Four of these a vehicle, 480 a year, support the ends of two removable beams that carry the tow pins. Measured from a pin's axis, the side wall's inner face is 202 mm out and the battery tunnel's face is 58 mm to one side; both are 304 sheet. The beam's underside rests on this part, and its M6 screws come down 162 out and 36 to either side. On the tunnel's face sits a cable grommet. At the two places by one wall it is 46 mm over its lip, centred 160 out and 26 below the beam; at the two by the other wall it is 28 mm over its lip, centred 164 out and 19 below. Each stands 1.5 mm off the face. The beams pass the tow force straight into the side walls; each support takes up to 530 N of pull from one screw. The four places are left- and right-handed.

The larger grommet decides the outline. Its lip rises to 3 mm below the beam, so a plain rectangle against the tunnel would cut into it. The corner is therefore notched 8 mm back, from 175 mm out inward, and the full 116 mm width is kept only beside the wall.

The notch is repeated on the other side, which makes the part symmetric: one shape fits all four places.

It is 6 mm 304 plate, laser cut, then tapped M6 in two places. That gives one diameter of thread, ample for 530 N. The same steel as its neighbours lets it be welded along the wall and at the tunnel. It is welded with the beam screwed on, so that the threads line up afterwards.

CAD program (build123d, mm):

```python
"""Beam seat. Welded to wall and tunnel with the beam screwed on as its jig. Its corners clear the tunnel's grommets."""

from build123d import *

THIN = 2
SHEET = 3
PLATE = 6
WIDTH = 410
HALF, INNER = WIDTH / 2, WIDTH / 2 - SHEET
FLANGE_EDGE = HALF - 30
BAY_HALF = 150
BEAM_SEAT_X = 152
BEAM_SCREWS = (324, 72)
PIN_Y = 210


def grid(a, b, x=0, y=0):
    """The corners of an a by b pattern about (x, y)."""
    return [(x + i * a / 2, y + j * b / 2) for i in (-1, 1) for j in (-1, 1)]


def outline(corners, plane=Plane.XY):
    """A sketch through corners (u, v) or (u, v, radius)."""
    with BuildSketch(plane) as sketch:
        area = sum(a[0] * b[1] - b[0] * a[1] for a, b in zip(corners, [*corners[1:], corners[0]]))
        Polygon(*(c[:2] for c in corners[:: 1 if area > 0 else -1]), align=None)
        for u, v, *radius in corners:
            if radius:
                fillet(sketch.vertices().sort_by_distance((u, v, 0))[0], radius[0])
    return sketch.sketch


def rods(d, length, spots=((0, 0),), plane=Plane.XY, mode=Mode.ADD):
    """Round bosses that stand on a plane; a negative length goes behind it."""
    with BuildSketch(plane) as sketch:
        with Locations(*spots):
            Circle(d / 2)
    extrude(sketch.sketch, length, mode=mode)


def holes(d, depth, spots=((0, 0),), plane=Plane.XY):
    rods(d, depth, spots, plane, Mode.SUBTRACT)


half, notch = PIN_Y - BAY_HALF - THIN, 8
with BuildPart() as seat:
    corners = [(INNER, half), (FLANGE_EDGE, half), (FLANGE_EDGE, half - notch, 3), (BEAM_SEAT_X, half - notch, 3)]
    extrude(outline([*corners, *((x, -y, *r) for x, y, *r in reversed(corners))]), PLATE)
    holes(6, PLATE, grid(*BEAM_SCREWS)[2:])

result = seat.part
```
